A toy puppy starts when a child moves its tail. The tail is hollow and made in two halves that meet on the puppy's middle plane; this is the right one. Positions are (back, up) from the tail's pivot axis, in mm.

- The torso holds the pivot in seats of 4.6 mm bore, from 4.8 to 6.9 mm beside the middle plane.
- The tail leaves the torso through a slot 9 mm wide, from 4.0 below to 4.6 above the axis. The slot stops the swing at 0 and 7 degrees. The torso's back is at 5.5.
- A switch stem, 3 mm thick, waits at (-3.65, 6.5) and must be pushed forward by 0.5 to 1.3 mm.
- The left half has pilot holes for 2 mm screws, 6 mm long, at (14.8, 13.6) and (10.1, 4.9), and a dowel of 2.6 mm, 2 mm long, at (1.5, 0).
- A hand may put 0.45 N m on the tail against its stops.
- It curls upward and keeps its colour when scratched.
- Yearly need: 100,000.

Colour that can't scratch off means coloured ABS, moulded, with the parting at the seam so that the half draws straight sideways.

The visible tail is a curved tube, 14.6 mm across with 1.5 mm walls, a rounded cap and a raised band down its back. It starts 0.4 mm behind the torso. Its root is solid for 2.6 mm, or 1.7 mm where the lower screw's well cuts into it, because there the hand's load passes into the tongue. The tongue is 8 mm high and, with the other half, 8.4 mm wide; 0.45 N m bends it with only about 5 MPa.

A 4.4 mm pin turns in the torso's seat. Above it stands half of the arm that meets the switch. At 6.5 mm from the axis, 7 degrees give 0.8 mm: enough to close the switch, too little to crush it.

This half takes the screws' heads in two wells, with 1.5 mm of floor under each, and a 2.7 mm hole for the dowel. So the screws show on one side only.

The part in CadQuery (millimetres):

```python
"""Right tail half. x points to the puppy's left from the middle plane, y back and z up; the pivot axis lies at y = 76.5, z = 33."""

import math
import cadquery as cq

THIN = 1.5
DRAFT = 1.0
CLEAR, WELL = 2.3, 4.6
WELL_OUT = WELL + 2.6
TORSO_SEAM = 33
BARREL_BACK = 82
TAIL_CENTRE, TAIL_BEND, TAIL_D, TAIL_CAP, TAIL_BAND = (71, 52), 21, 14.6, 15.8, 3  # the band runs from the cap down the back, so far outside the middle
TAIL_PIVOT = (76.5, TORSO_SEAM)
TAIL_TONGUE = (8.4, 8)
TAIL_PIN = 4.4
TAIL_GAP, TAIL_ROOT, TAIL_ARM_W, TAIL_SCREW_ANGLES, BUTTON_Z, BUTTON_TIP = 0.4, 2.6, 4.8, (-15, -42), 39.5, 72.85


def heading(up):
    """A direction in the middle plane, turned up from the back."""
    b = math.radians(up)
    return (0, math.cos(b), math.sin(b))


def pegs(points, d, length, draft=DRAFT):
    """Bosses, pins or holes from the middle plane to the right: d across at each point, and wider by the draft."""
    return cq.Workplane("YZ").pushPoints(points).circle(d / 2).extrude(-length, taper=-draft)


def well(point, depth):
    """A well that opens to the right from where the head bears, and the hole through its floor."""
    end = WELL / 2 + depth * math.tan(math.radians(DRAFT))
    return (
        cq.Workplane("XY", origin=(0, *point))
        .polyline([
            (0.05, 0),
            (0.05, CLEAR / 2),
            (-THIN, CLEAR / 2),
            (-THIN, WELL / 2),
            (-THIN - depth, end),
            (-THIN - depth, 0),
        ])
        .close()
        .revolve(360, (0, 0), (1, 0))
    )


def block(x, y, z):
    return (
        cq.Workplane("XY")
        .box(x[1] - x[0], y[1] - y[0], z[1] - z[0], centered=False)
        .translate((x[0], y[0], z[0]))
    )


def tail_point(angle, radius=TAIL_BEND):
    return (TAIL_CENTRE[0] + radius * math.cos(math.radians(angle)), TAIL_CENTRE[1] + radius * math.sin(math.radians(angle)))


def rump(gap):
    """The room that the tail leaves for the torso."""
    return (
        block((-10, 10), (-30, 0), (10, 48))
        .rotate((0, 0, 0), (0, 0, 1), -DRAFT)
        .translate((0, BARREL_BACK + gap, 0))
    )


def tail_tube(d, start=12):
    plane = cq.Plane(origin=(0, *tail_point(start)), xDir=heading(start), normal=heading(start - 90))
    return cq.Workplane(plane).circle(d / 2).revolve(85 + start, (-TAIL_BEND, 0), (-TAIL_BEND, -1))


screws = [tail_point(angle) for angle in TAIL_SCREW_ANGLES]
# across the body at the tail's tip, with y along the tip's axis
tip = cq.Plane(origin=(0, *tail_point(-1)), xDir=heading(72 - 90), normal=(1, 0, 0))
width, height = TAIL_TONGUE
dowel = (TAIL_PIVOT[0] + 1.5, TAIL_PIVOT[1])
right = block((-20, 0), (60, 110), (15, 70))

room = (
    tail_tube(TAIL_D - 2 * THIN, start=0)
    .union(cq.Workplane(tip).sphere(TAIL_CAP / 2 - THIN - 0.3, direct=(0, 1, 0)))
    .cut(rump(TAIL_GAP + TAIL_ROOT))
    .cut(pegs(screws, WELL_OUT, 9))
)

band = (
    tail_tube(TAIL_CAP - 0.3)
    .cut(pegs([TAIL_CENTRE], 2 * (TAIL_BEND + TAIL_BAND), 10, draft=2))
    .intersect(right)
)

r = TAIL_CAP / 2
cap = (
    cq.Workplane(tip)
    .moveTo(0, r)
    .lineTo(0, -1)
    .lineTo(r, -1)
    .lineTo(r, 0)
    .threePointArc((r * math.sqrt(0.5), r * math.sqrt(0.5)), (0, r))
    .close()
    .revolve(360, (0, 0), (0, 1))
)

# tongue
y, z = TAIL_PIVOT
tongue = (
    cq.Workplane("YZ")
    .moveTo(y + 7, z + height / 2)
    .lineTo(y, z + height / 2)
    .threePointArc((y - height / 2, z), (y, z - height / 2))
    .lineTo(y + 7, z - height / 2)
    .close()
    .extrude(-width / 2, taper=0.5)
)

# the arm that presses the switch
arm = (
    cq.Workplane("YZ")
    .polyline([
        (BUTTON_TIP, BUTTON_Z + 1.3),
        (BUTTON_TIP, TAIL_PIVOT[1] + 1),
        (TAIL_PIVOT[0] + 1.5, TAIL_PIVOT[1] + 1),
        (BUTTON_TIP + 1.8, BUTTON_Z + 1.3),
    ])
    .close()
    .extrude(TAIL_ARM_W / 2, both=True)
)

tail = (
    tail_tube(TAIL_D)
    .union(band)
    .cut(cq.Workplane(tip).center(0, 5.5).rect(24, 13).extrude(12, both=True))
    .union(cap)
    .cut(rump(TAIL_GAP))
    .union(tongue)
    .union(arm)
    .union(pegs([TAIL_PIVOT], TAIL_PIN, width / 2 + 2.8, draft=0))
    .cut(room)
    .intersect(right)
)
for screw in screws:
    tail = tail.cut(well(screw, 9))
tail = tail.cut(pegs([dowel], 2.7, 2.4, draft=0))

result = tail
```
